Task: the upright pivot of a mower's front castor. It swivels endlessly, and drops 12 mm when the nose is lifted, which tells the mower to stop its blades. It must never fall out.

Zero is the top of the plastic fork, z up. The fork has a 9.8 mm bore, 15 mm deep, and must turn with the stem. Above it are two plain bushes of 10 mm bore, at z 2 to 12 and z 23 to 33. The lower one's flange, at z 2, puts the mower's weight on the stem; the upper one's flange faces up at z 33. Above that there is a room 18.5 mm across, up to z 53. A 6 x 3 mm magnet rides on top of the stem, its upper face at z 52.

The castor carries 18 N. A kerb knock is 50 N sideways at the ground, 86 mm below zero. Wet and muddy; 40,000 a year.

The bushes settle the thickness: 9.9 mm leaves 0.1 mm of play in their bores. A kerb knock bends the stem with 50 x 88 = 4,400 N mm at the lower bush. That is 46 MPa, which stainless steel takes with ease.

I head it from 10 mm wire, because the collar then grows from the bar and little is cut away. The collar is 15 mm across and 2 mm thick. It sits on the fork and carries the lower bush's flange at z 2.

Below it 13 mm of stem is pressed into the fork, 0.1 mm oversize and knurled, so that the two turn together. Above, a rolled groove of 8 mm diameter at z 45 takes a clip. When the nose rises, the clip travels exactly 12 mm to the upper flange and holds the castor. In that groove hangs only the castor's own weight. The stem ends at z 49, flat for the magnet, with both ends bevelled.

The model, in CadQuery:

```python
"""Castor stem. z = 0 is the collar's underside; the lower end is knurled."""

import cadquery as cq

FLOOR_Z = 118
CASTOR_DROP = 12
FORK_TOP = 86
STEM_D, STEM_IN, COLLAR_D, COLLAR_T, STEM_CLIP_D = 9.9, 13, 15, 2, 8
STEM_CLIP_Z = FLOOR_Z + 1 + CASTOR_DROP
STEM_TOP, STEM_GROOVE = STEM_CLIP_Z + 4, 1.05


def turned(*profile):
    """A body of revolution about z, from (radius, z) corners."""
    return cq.Workplane("XZ").polyline(profile).close().revolve(360, (0, 0), (0, 1))


def clip_groove(d, z, width):
    """For a DIN 6799 clip."""
    return turned((d / 2, z), (d, z), (d, z + width), (d / 2, z + width))


STEM = [(0, -STEM_IN), (STEM_D / 2 - 0.5, -STEM_IN), (STEM_D / 2, 0.8 - STEM_IN), (STEM_D / 2, 0), (COLLAR_D / 2, 0), (COLLAR_D / 2, COLLAR_T), (STEM_D / 2, COLLAR_T),
        (STEM_D / 2, STEM_TOP - FORK_TOP - 0.8), (STEM_D / 2 - 0.5, STEM_TOP - FORK_TOP), (0, STEM_TOP - FORK_TOP)]

result = turned(*STEM).cut(clip_groove(STEM_CLIP_D, STEM_CLIP_Z - FORK_TOP, STEM_GROOVE))
```
